- Turns and lifts the stem of a small water tap: a quarter turn anticlockwise from shut to open.
- Datum: valve axis; heights from the inlet's centre line.
- Barrel: 32 mm outside, top at 30 mm; female thread 25 × 6.5, single start, 1 mm deep, from 12.5 mm up; below it a 21.8 mm bore.
- Barrel stop, on the vessel side: a square face 4 mm left of centre seen from the front, out to 17.8 mm behind the axis, from 16.5 to 21 mm high, with a ramp behind it.
- Stem: PP, with a 16.9 mm tenon, 4 mm long, entering from below at 9.2 mm; joined for good and watertight. Only the stem's seat may end the shut travel.
- Stem's O-ring: 17 × 2.5 mm, centred at 7.5 mm, sealing in the barrel's bore; the lever's lower end closes its 3.4 mm wide groove from above.
- Shut, the finger piece points left; open, to the front.
- Torque: 0.75 N m to shut, with at most 20 N of finger force. A 50 N push when open must not break it.
- Comes out for washing without tools; autoclaved at 121 °C; 20,000 a year.

Finger force sets the length. The blade reaches 48 mm, and a finger at 43 mm shuts the valve with 0.75 / 0.043 = 17 N. At 30 mm it would take 25 N.

The lever is PP, to weld to the stem and bear the autoclave. It is injection moulded between slides, which open the thread and tail sideways, while a core hollows hub and blade from below. The hub's 16.6 mm bore gives the tenon 0.15 mm of melt a side, with a relief for flash.

Thread and blade stand 1 mm clear of the barrel when shut, so the seat alone ends the travel. The blade's inner edge is at 18.6 mm, outside the stop.

Opposite the blade hangs a leaf, 2 mm thick and 11.5 mm wide, whose edge meets the stop after 90°. It overlaps the stop by 1.5 mm, little enough for a thumbnail to ease it over. A 50 N push puts about 126 N on it; that needs testing.

CAD program (CadQuery, mm):

```python
"""Lever."""

from math import radians, tan
import cadquery as cq

TRAP = 1
GROOVE_W = 3.4
PLAY = 0.15  # a side, between the hub's lower end and the barrel's bore
BARREL_R = 16
BARREL_TOP = 30
STEM_THREAD = 25
BARREL_THREAD_Z = 12.5
BORE_R = 10.9
HEAD_R, HEAD_Z, HEAD_TOP, HEAD_WALL = 16.25, 32.5, 37, 2.5
DISH_R, DISH_DEPTH = 11.25, 0.4
REACH, BLADE_ROOT_TOP, BLADE_TOP, BLADE_Z, BLADE_TIP, BLADE_ANGLE = 48, 36.5, 34, 19.5, 3.5, 7
BLADE_WALL, BLADE_GAP, BLADE_ARCH = 1.5, 2.6, 4
TAKE_UP = 1  # thread and blade have this much room below shut, so that only the seat ends the travel
HUB_THREAD_Z = BARREL_THREAD_Z + TAKE_UP
TAIL_X, TAIL_T, TAIL_BACK, TAIL_EDGE, TAIL_ROOT = 16.3, 2, -7.5, 4, 12
TAIL_Z, TAIL_KNEE, TAIL_HINGE, TAIL_TOP = 15, 21, 29.5, 34.5
STEM_RING_Z = 7.5
HUB_Z, PISTON_R = STEM_RING_Z + GROOVE_W / 2, BORE_R - PLAY
HUB_BORE_R, TENON_L = 8.3, 4


def section(*corners):
    """Sketch through corners (x, y) or (x, y, fillet radius)."""
    points = [corner[:2] for corner in corners]
    sketch = cq.Sketch().polygon([*points, points[0]])
    for x, y, *radius in corners:
        if radius:
            sketch = sketch.vertices(cq.selectors.NearestToPointSelector((x, y, 0))).fillet(radius[0]).reset()
    return sketch


def rise(run, angle):
    return run * tan(radians(angle))


def blade_plan(inset, start, end):
    """Corners of the wedge-shaped blade between two distances from the stem's axis."""
    root, tip = (BLADE_TIP / 2 + rise(REACH - reach, BLADE_ANGLE) - inset for reach in (start, end))
    return [(-start, root), (-end, tip), (-end, -tip), (-start, -root)]


def lever_hollows():
    """What is cored from below: the hub's bore and the blade."""
    ceiling = HEAD_TOP - DISH_DEPTH - HEAD_WALL
    bore = cq.Workplane("XZ").placeSketch(section(
        (0, HUB_Z), (HUB_BORE_R + 0.3, HUB_Z), (HUB_BORE_R + 0.25, HUB_Z + TRAP), (HUB_BORE_R, HUB_Z + TRAP + 0.3), (HUB_BORE_R, HUB_Z + TENON_L),
        (HUB_BORE_R - 0.2, ceiling, 1), (0, ceiling))).revolve(360, (0, 0, 0), (0, 1, 0))
    blade = (
        cq.Workplane("XY", origin=(0, 0, BLADE_Z))
        .polyline(blade_plan(BLADE_WALL, BARREL_R + BLADE_GAP + 2.5, REACH - 6)).close()
        .extrude(BLADE_TOP - BLADE_Z - HEAD_WALL, taper=1)
    )
    return bore.union(blade)


def lever_form():
    """Blade, head, threaded hub and tail, before they are cored."""
    thread, clear, neck = STEM_THREAD / 2, BARREL_R + BLADE_GAP, BARREL_TOP + TAKE_UP

    # The blade's neck arches over the barrel's rounded edge, and its inner edge clears the stop
    profile = cq.Workplane("XZ", origin=(0, HEAD_R, 0)).placeSketch(section(
        (-REACH, BLADE_Z), (-clear, BLADE_Z), (-clear, neck, BLADE_ARCH), (-HUB_BORE_R, neck), (-HUB_BORE_R, BLADE_ROOT_TOP),
        (-DISH_R - 2, BLADE_ROOT_TOP), (-REACH, BLADE_TOP))).extrude(2 * HEAD_R)
    blade = (
        cq.Workplane("XY", origin=(0, 0, BLADE_Z))
        .polyline(blade_plan(0, HUB_BORE_R, REACH)).close()
        .extrude(HEAD_TOP - BLADE_Z)
        .intersect(profile)
        .edges().filter(lambda edge: edge.Center().x < -REACH / 2 and edge.Center().z > BLADE_Z + 1)
        .fillet(0.6)
    )

    head = cq.Workplane("XZ").placeSketch(section(
        (0, HEAD_TOP - DISH_DEPTH), (DISH_R, HEAD_TOP - DISH_DEPTH), (DISH_R + 0.3, HEAD_TOP), (HEAD_R, HEAD_TOP, 1.5), (HEAD_R, HEAD_Z),
        (thread, HEAD_Z), (thread, HUB_THREAD_Z), (PISTON_R, HUB_THREAD_Z - 0.5), (PISTON_R, HUB_Z), (0, HUB_Z))).revolve(360, (0, 0, 0), (0, 1, 0))

    half_tail = cq.Workplane("XZ").placeSketch(section(
        (0, neck), (TAIL_X, neck, neck - TAIL_HINGE), (TAIL_X, TAIL_Z + 0.8), (TAIL_X + 0.8, TAIL_Z), (TAIL_X + TAIL_T, TAIL_Z), (TAIL_X + TAIL_T, TAIL_TOP, 1.5),
        (0, TAIL_TOP))).extrude(TAIL_ROOT, taper=0.5)
    leaf = cq.Workplane("YZ").placeSketch(section(
        (TAIL_BACK, TAIL_Z), (TAIL_EDGE, TAIL_Z), (TAIL_EDGE, TAIL_KNEE, 4), (TAIL_ROOT, TAIL_HINGE + 0.5), (TAIL_ROOT, HEAD_TOP),
        (TAIL_BACK, HEAD_TOP))).extrude(TAIL_X + TAIL_T)
    tail = half_tail.union(half_tail.mirror("XZ")).intersect(leaf)

    return blade.union(head).union(tail)


result = lever_form().cut(lever_hollows())
```
